A robot sweeper is switched on and off by one large push button, which sits on the stem of a latching switch. Take the stem's top as zero: it is 3 mm square, chamfered by 0.3 mm at its end, and moves down 2.5 mm; the switch body's top lies at -4.8 mm. The housing's hole round the button runs from +0.5 mm at its lower edge to +4 mm at the outer surface. It is 22.6 mm across up to +3 mm and flares to 25.6 mm above that, and the button must not fall out through it when the robot is turned over. A normal press takes about 2 N and a hand may push with 50 N. The button needs a power symbol that cannot rub off. We need 200,000 a year.

The button has to ride on the stem, stay captive and look flush. It is one ABS moulding, 22 mm across at the top and 0.3 mm proud of the housing. A 25 mm flange, 1.2 mm thick, sits 0.2 mm under the hole's lower edge and overlaps it by about 1.2 mm all round, so the button cannot leave outward. The mould parts at the flange, where the line is hidden.

Inside, a square sleeve grips the stem with a 2.94 mm socket, 2 mm deep. At full travel it stops 0.3 mm above the switch body. The power symbol is sunk 0.25 mm, and the top is thick enough to leave 1.2 mm beneath it. A core hole keeps the middle of the sleeve from being a thick lump, but it also leaves only a narrow ledge for the stem's end, which the stem's chamfer makes 2.4 mm square. The hole is therefore only 2 mm across at its closed end, and so 2.06 mm at the ledge. The stem bears there on 2.4 mm², and a push of 50 N presses the ledge with 21 N/mm²; ABS yields at about 40. A hole of 2.4 mm would widen to 2.46 mm at the ledge, so only the end's four corners would bear, on about 1.05 mm² in all and with 48 N/mm². The ledge round the 2 mm hole must be tried at 50 N.

CAD program (FreeCAD, mm):

```python
"""Button. The top of the switch's stem, the brief's zero, lies at z = 51."""

import math
import FreeCAD as App
import Part
from FreeCAD import Vector

WALL = 1.2
DRAFT = 1.0
FINE_DRAFT = 0.6  # ribs, bosses and bores
GRIP = 0.06
TOP_Z = 55
RIM_ROUND = 0.8
BUTTON_D = 22
BUTTON_Z = TOP_Z + 0.3
COLLAR_Z, FLANGE_D = 51.5, 25
SYMBOL_R, SYMBOL_W, SYMBOL_DEPTH, SYMBOL_OPEN = 7.6, 1.3, 0.25, 40
END_PLAY = 0.2
BOARD_T = 1.6
BOARD_Z = 37.4
BOARD_TOP_Z = BOARD_Z + BOARD_T
SWITCH_OUT = 12
STEM_W = 3


def lean(height, angle=FINE_DRAFT):
    return abs(height) * math.tan(math.radians(angle))


def square(width, z):
    h = width / 2
    return Part.makePolygon([Vector(x, y, z) for x, y in ((-h, -h), (h, -h), (h, h), (-h, h), (-h, -h))])


def prism(width, z0, z1, taper=0):
    """Extends a square from z0 to z1, up or down, its sides leaning in by the taper."""
    end = width - 2 * lean(z1 - z0, taper)
    return Part.makeLoft([square(width, z0), square(end, z1)], True, True)


def post(d, tip, root, taper=FINE_DRAFT):
    """A round boss, or a core, that is d across at its tip and widens toward its root."""
    return Part.makeCone(d / 2 + lean(root - tip, taper), d / 2, tip - root, Vector(0, 0, root))


def polar(r, angle, z=0):
    a = math.radians(angle)
    return Vector(r * math.cos(a), r * math.sin(a), z)


def arc_slot(r, width, start, end, z):
    """A round-ended slot along an arc about the z axis."""
    h = width / 2
    middle = (start + end) / 2
    edges = [
        Part.Arc(polar(r + h, start, z), polar(r + h, middle, z), polar(r + h, end, z)).toShape(),
        Part.Arc(polar(r + h, end, z), polar(r, end, z) + polar(h, end + 90), polar(r - h, end, z)).toShape(),
        Part.Arc(polar(r - h, end, z), polar(r - h, middle, z), polar(r - h, start, z)).toShape(),
        Part.Arc(polar(r - h, start, z), polar(r, start, z) + polar(h, start - 90), polar(r + h, start, z)).toShape(),
    ]
    return Part.Face(Part.Wire(edges))


def upright_slot(length, width, y, z):
    """A round-ended slot along y, centred at y."""
    h = width / 2
    y0, y1 = y - length / 2 + h, y + length / 2 - h
    edges = [
        Part.LineSegment(Vector(h, y0, z), Vector(h, y1, z)).toShape(),
        Part.Arc(Vector(h, y1, z), Vector(0, y1 + h, z), Vector(-h, y1, z)).toShape(),
        Part.LineSegment(Vector(-h, y1, z), Vector(-h, y0, z)).toShape(),
        Part.Arc(Vector(-h, y0, z), Vector(0, y0 - h, z), Vector(h, y0, z)).toShape(),
    ]
    return Part.Face(Part.Wire(edges))


flange, socket = COLLAR_Z - END_PLAY, BOARD_TOP_Z + SWITCH_OUT
button = post(BUTTON_D, BUTTON_Z, flange, DRAFT)
rim = [e for e in button.Edges if abs(e.CenterOfMass.z - BUTTON_Z) < 0.01]
button = button.makeFillet(RIM_ROUND, rim)
button = button.fuse(Part.makeCylinder(FLANGE_D / 2, WALL, Vector(0, 0, flange - WALL)))
button = button.cut(post(BUTTON_D - 2 * WALL, BUTTON_Z - WALL - SYMBOL_DEPTH, flange - WALL, DRAFT))
button = button.fuse(prism(STEM_W + 2 * WALL, BUTTON_Z - WALL, socket - 2, DRAFT)).removeSplitter()  # grips the switch's stem
button = button.cut(prism(STEM_W - GRIP, socket - 2, socket))
button = button.cut(post(STEM_W - 1, BUTTON_Z - WALL - SYMBOL_DEPTH, socket))  # leaves a ledge for the stem's chamfered end

# sunk power symbol
symbol = [
    arc_slot(SYMBOL_R, SYMBOL_W, 90 + SYMBOL_OPEN, 450 - SYMBOL_OPEN, BUTTON_Z),
    upright_slot(SYMBOL_R + SYMBOL_W, SYMBOL_W, SYMBOL_R * 0.6, BUTTON_Z),
]
for face in symbol:
    button = button.cut(face.extrude(Vector(0, 0, -SYMBOL_DEPTH)))

result = button.removeSplitter()
Part.show(result)
```
